A tilting cradle hangs between two side arms. A motor drives one side; on the other it needs a plain pivot that can be fitted last, from outside.

- Stack along the pivot, from inside outward: a hub 8 mm long with an 8.02 mm bore, fixed to the cradle; the cradle's 3 mm cheek, hole 8.3; a flanged plain bush in the arm, 5.5 mm long, bore 8.08, outside 10.
- An M5 set screw in the hub, 4 mm from its inner end, fixes the part to the cradle.
- It turns in the bush, 45° in all, at up to 30° a second.
- Radial load at the bush: 70 N, mostly from swinging the head sideways.
- It must not be able to slip inward.
- Dry, dusty hall; no oiling.
- Needed: 2,000 a year.

A headed pin pushed in from outside meets this with one piece. It is turned and parted from free-cutting steel bar and zinc plated.

The shank is 7.98 mm, so it slides into the 8.02 mm hub and runs in the bush. The stack is 8 + 3 + 5.5 = 16.5 mm and the shank is 17, which leaves 0.5 mm between head and bush so that tightening can't clamp the pivot. The 12 mm head, 2 mm thick, is wider than the bush and keeps the pin from going inward; the set screw stops it coming out.

From the bush's middle to the hub is 5.75 mm. 70 N there bends the shank with 400 N mm, or 8 MPa. Pressure in the bush is 70 / (8 x 5.5) = 1.6 MPa, light for a dry plastic bush. The leading end is chamfered to find the hub's bore through the cheek's wider hole.

CAD program (CadQuery, mm):

```python
"""Pivot pin."""

import cadquery as cq

PIVOT_L = 19
PIVOT_PIN = [(0, 0), (3.5, 0), (3.99, 0.5), (3.99, PIVOT_L - 2), (6, PIVOT_L - 2), (6, PIVOT_L - 0.5), (5.5, PIVOT_L), (0, PIVOT_L)]

# corners (radius, z), revolved about z
pin = cq.Workplane("XZ").polyline(PIVOT_PIN).close().revolve(360, (0, 0), (0, 1))

result = pin
```
